A worm gearmotor steers a mower's rear wheel through this part, with up to 4 Nm at the steering axis. Measured upward from the top face of its 25 x 37 x 7 mm bearing: a 17-tooth steel pinion of module 1.25 and 20 degrees runs 42.5 mm away, between 2 and 11 mm; lugs on the housing, 24 to 28 mm from the axis and 2.5 mm high, have their faces 105 degrees to each side of the tail and must stop the steering at 95; a sensor board at 12 mm reads a 6 x 3 mm magnet at 22 mm radius, square to the tail. The 19.96 mm spindle, with a flat 8.5 mm from its axis, is turned by the part but slides 5 mm down through it when the mower is lifted, until its circlip, at 11 mm, lands; a 30 mm ring magnet sits on the circlip. The space is dry, the ratio is 3:1, and 30,000 are needed a year.

The 3:1 ratio asks for 51 teeth. At 4 Nm they carry 4,000 / 31.9 = 125 N, about 30 MPa at the root of a tooth 8 mm wide. Glass-filled PA6 takes that, and moulding gives teeth, hub, bore and stop in one shot, where a cut steel gear would need a separate hub and stop.

The web is only 3 mm thick and lies low in the rim. The circlip therefore lands on it after exactly 5 mm, and the ring magnet drops into the hollow above. A boss in that hollow holds the zero magnet flush with the top of the teeth.

The hub is slightly under 25 mm and has eight small ribs, which crush as it is pressed into the bearing, so the moulded diameter needs no machining. The bore has a flat and at least 0.25 mm of play on its diameter, which lets the spindle fall freely. Underneath, a lug spanning 20 degrees meets the housing's lugs at 95 degrees.

CAD program (build123d, mm):

```python
"""Steering gear. Its hub is pressed into its bearing on crush ribs, and the spindle slides in it.

z = 0 is the underside of the web, 3 mm above the bearing's top face; x points to the tail and y to the mower's right."""

import math
from build123d import *

CREASE = 30  # where walls of a stiff plastic turn by more than this, the inside corner has a radius of half the wall
CRUSH = 0.12
MODULE = 1.25
GEAR_TEETH = 51
GEAR_W = 8
SHELF_Z = 177
SHELF_T = 3
SPINDLE_D = 20
SPINDLE_FLAT = 8.5
GEAR_BEARING = (25, 37, 7)
GEAR_Z, GEAR_WEB, HUB_END = SHELF_Z + SHELF_T + 3, 3, SHELF_Z + SHELF_T - GEAR_BEARING[2]
STEER_LUG_R = (24, 28)
STEER_LUG_SPAN = 20
STEER_LUG_HIGH = 2.5
CUT = Mode.SUBTRACT


def tan(degrees):
    return math.tan(math.radians(degrees))


def on_level(edges, z):
    return [edge for edge in edges if all(abs((edge @ t).Z - z) < 1e-4 for t in (0, 0.5, 1))]


def creases(shape, hollow):
    """The sharp edges of a solid: its inside corners if hollow, else its outside ones."""
    sides = {}
    for face in shape.faces():
        for edge in face.edges():
            sides.setdefault(edge, []).append((edge, face.normal_at(edge @ 0.5)))
    return [a[0] for a, *others in sides.values() for b in others if a[1].cross(b[1]).dot(a[0] % 0.5) * (-1 if hollow else 1) > math.sin(math.radians(CREASE))]


def rounded(shape, radius, edges):
    return shape.solid().fillet(radius, edges)


def rect(x0, x1, y0, y1, r=0):
    return [(x0, y0, r), (x1, y0, r), (x1, y1, r), (x0, y1, r)]


def ring(count, radius, start=0, at=(0, 0)):
    return [(at[0] + radius * math.cos(a), at[1] + radius * math.sin(a)) for a in (math.radians(start + 360 * k / count) for k in range(count))]


def plan(points, z=0, grow=0):
    """The sketch of an outline with rounded corners at height z, grown all round."""
    if sum(a[0] * b[1] - b[0] * a[1] for a, b in zip(points, [*points[1:], points[0]])) < 0:
        points = points[::-1]
    corners = []
    for k, p in enumerate(points):
        before, here, after = (Vector(q[0], q[1], z) for q in (points[k - 1], p, points[(k + 1) % len(points)]))
        u, v = (here - before).normalized(), (after - here).normalized()
        turn = math.atan2(u.cross(v).Z, u.dot(v))
        out = (Vector(u.Y, -u.X) + Vector(v.Y, -v.X)).normalized()
        here += out * (grow / math.cos(turn / 2))
        if len(p) > 2 and p[2]:
            r = max(p[2] + math.copysign(1, turn) * grow, 0.3)
            back_off = r * abs(math.tan(turn / 2))
            corners.append((here - u * back_off, here - out * math.copysign(r / math.cos(turn / 2) - r, turn), here + v * back_off))
        else:
            corners.append((here,))
    edges = []
    for corner, following in zip(corners, [*corners[1:], corners[0]]):
        if len(corner) > 1:
            edges.append(Edge.make_three_point_arc(*corner))
        edges.append(Edge.make_line(corner[-1], following[0]))
    return Face(Wire(edges))


def slab(points, root, tip, draft=1.0, grow=0):
    """An outline at height root, drawn to height tip and narrowing by its draft."""
    ends = [plan(points, root, grow), plan(points, tip, grow - abs(tip - root) * tan(draft))]
    return Solid.make_loft([f.outer_wire() for f in ends], ruled=True) if draft else Solid.extrude(ends[0], (0, 0, tip - root))


def peg(at, root, tip, d, draft=0.0):
    """A boss or a core pin, d across at its root."""
    place, high = Plane((at[0], at[1], root), x_dir=(1, 0, 0), z_dir=(0, 0, tip - root)), abs(tip - root)
    return Solid.make_cone(d / 2, d / 2 - high * tan(draft), high, place) if draft else Solid.make_cylinder(d / 2, high, place)


def profile(points):
    """The sketch of a half section (r, z), to revolve about z."""
    return Face(Wire.make_polygon([(r, 0, z) for r, z in points]))


def turned(points, at=(0, 0)):
    return Solid.revolve(profile(points), 360, Axis.Z).moved(Location((at[0], at[1], 0)))


def flatted(d, flat, root, tip, twice=False, draft=0.0):
    """A shaft with a flat (or two) at that distance from its axis."""
    return peg((0, 0), root, tip, d, draft) & slab(rect(-flat if twice else -d, flat, -d, d), root, tip, draft)


def gear(teeth, backlash=0.15):
    """The sketch of a 20 degree involute spur gear with a tooth on +x."""
    pitch, angle = MODULE * teeth / 2, math.radians(20)
    base, root, tip = pitch * math.cos(angle), pitch - 1.25 * MODULE, pitch + MODULE
    half = lambda r: (math.pi * MODULE - backlash) / 4 / pitch + math.tan(angle) - angle - math.tan(a := math.acos(min(base / r, 1))) + a
    start, edges = max(base, root), []
    radii = (start, (start + tip) / 2, tip)
    spot = lambda r, k, side: (r * math.cos(t := 2 * math.pi * k / teeth + side * half(r)), r * math.sin(t), 0)
    for k in range(teeth):
        up, down = [spot(r, k, -1) for r in radii], [spot(r, k, 1) for r in radii[::-1]]
        gap = [down[-1], *([spot(root, k, 1), spot(root, k + 1, -1)] if base > root else []), spot(start, k + 1, -1)]
        edges += [Edge.make_three_point_arc(*up), Edge.make_line(up[-1], down[0]), Edge.make_three_point_arc(*down), *(Edge.make_line(a, b) for a, b in zip(gap, gap[1:]))]
    return Face(Wire(edges))


def steer_lug(middle, root, way):
    """A stop with radial ends that stands up (1) or hangs down (-1) from its root."""
    (inner, outer), half = STEER_LUG_R, STEER_LUG_SPAN / 2
    corners = [ring(1, r, middle + turn)[0] for r, turn in ((inner, -half), (outer, -half), (outer, half), (inner, half))]
    return slab(corners, root, root + way * STEER_LUG_HIGH)


GEAR_MAGNET = (0, 22)

hub, end, shoulder = (GEAR_BEARING[0] - 0.16) / 2, HUB_END - GEAR_Z, SHELF_Z + SHELF_T - GEAR_Z
hollow = peg((0, 0), GEAR_W, GEAR_WEB, 55, 2)
with BuildPart() as wheel:
    extrude(gear(GEAR_TEETH), GEAR_W, dir=(0, 0, 1))
    add(rounded(hollow, 1.5, on_level(hollow.edges(), GEAR_WEB)).cut(peg(GEAR_MAGNET, 0, GEAR_W, 9.4, 1)), mode=CUT)
    revolve(profile([(0, end), (hub - 0.3, end), (hub, end + 0.3), (hub, shoulder), (hub + 1, shoulder), (hub + 1.1, 1), (0, 1)]), Axis.Z)
    fillet(on_level(creases(wheel.part, True), 0), GEAR_WEB / 2)
    add(steer_lug(0, 0, -1))
    add([turned([(0, end + 0.3), (0.7, end + 0.3), (1, end + 1.3), (1, shoulder), (0, shoulder)], at) for at in ring(8, GEAR_BEARING[0] / 2 + CRUSH - 1, 22.5)])
    add([flatted(SPINDLE_D + 0.48, SPINDLE_FLAT + 0.27, end, GEAR_WEB, draft=0.6), peg(GEAR_MAGNET, GEAR_W + 1, GEAR_W - 3, 6.1)], mode=CUT)

result = wheel.part
```
